- Three of these go on each desktop arm: 900 a year.
- They keep a flat bundle of leads on the middle of one face of a square tube while the arm moves.
- Tube: 16 mm outside, 1 mm wall, outer corners rounded to 1 mm. Its two neighbouring faces each have a 2.5 mm hole, opposite one another, 2 mm from the centre line toward the leads.
- Bundle: about 5 mm wide and 3 mm high.
- It must go on by hand with the leads already in place, come off again for service, and not slide along the tube.
- Load: only the pull of the leads. Indoors.

The clip has to open, pass the tube and lock, all in one piece. Two 1.2 mm arms straddle the tube, each with a small tapered pip that drops into the wall hole. The pips stop it sliding.

Each arm must spread 0.65 mm over about 6 mm of length. The strain is 1.5 x 1.2 x 0.65 / 36 = 3.25%, which PA12 stands repeatedly. The pips are 2.4 mm at the root, for 2.5 mm holes.

A raised channel, 5.2 mm wide and 3.3 mm high, covers the bundle without squeezing it. The clip is 7.5 mm long.

Sintering needs no tool and fills gaps in a batch of larger pieces. The layers run along the arms, so that snapping does not split them.

The part in build123d (millimetres):

```python
"""Cable clip. Holds the lead on the +x face of a tube; two pips snap into cross holes."""

from build123d import *

FIT = 0.1
TUBE = 16
CLIP_L, CLIP_T, PIP_X, PIP_D, LEAD_W, LEAD_T = 7.5, 1.2, 2, 2.5, 5.2, 3.3
Y = Vector(0, 1, 0)
BOTH = (1, -1)
ON = (Align.CENTER, Align.CENTER, Align.MIN)
CUT = Mode.SUBTRACT


def facing(at, out, across=None):
    """A place on a face, with z pointing out of it."""
    return Plane(origin=at, x_dir=across, z_dir=out).location


inner = TUBE / 2 + FIT / 2
with BuildPart() as clip:
    with BuildSketch() as outline:
        Rectangle(TUBE / 2 + CLIP_T, 2 * (inner + CLIP_T), align=(Align.MIN, Align.CENTER))
        Rectangle(TUBE / 2 + LEAD_T + CLIP_T, LEAD_W + 2 * CLIP_T, align=(Align.MIN, Align.CENTER))
        fillet(outline.vertices().filter_by_position(Axis.X, 1, TUBE), 0.8)
        Rectangle(TUBE, 2 * inner, mode=CUT)
        Rectangle(TUBE + 2 * LEAD_T, LEAD_W, mode=CUT)
    extrude(amount=CLIP_L / 2, both=True)
    with Locations(*[facing((PIP_X, s * inner, 0), -s * Y) for s in BOTH]):
        Cone(PIP_D / 2 - FIT / 2, PIP_D / 2 - 2 * FIT, 0.7, align=ON)

result = clip.part
```
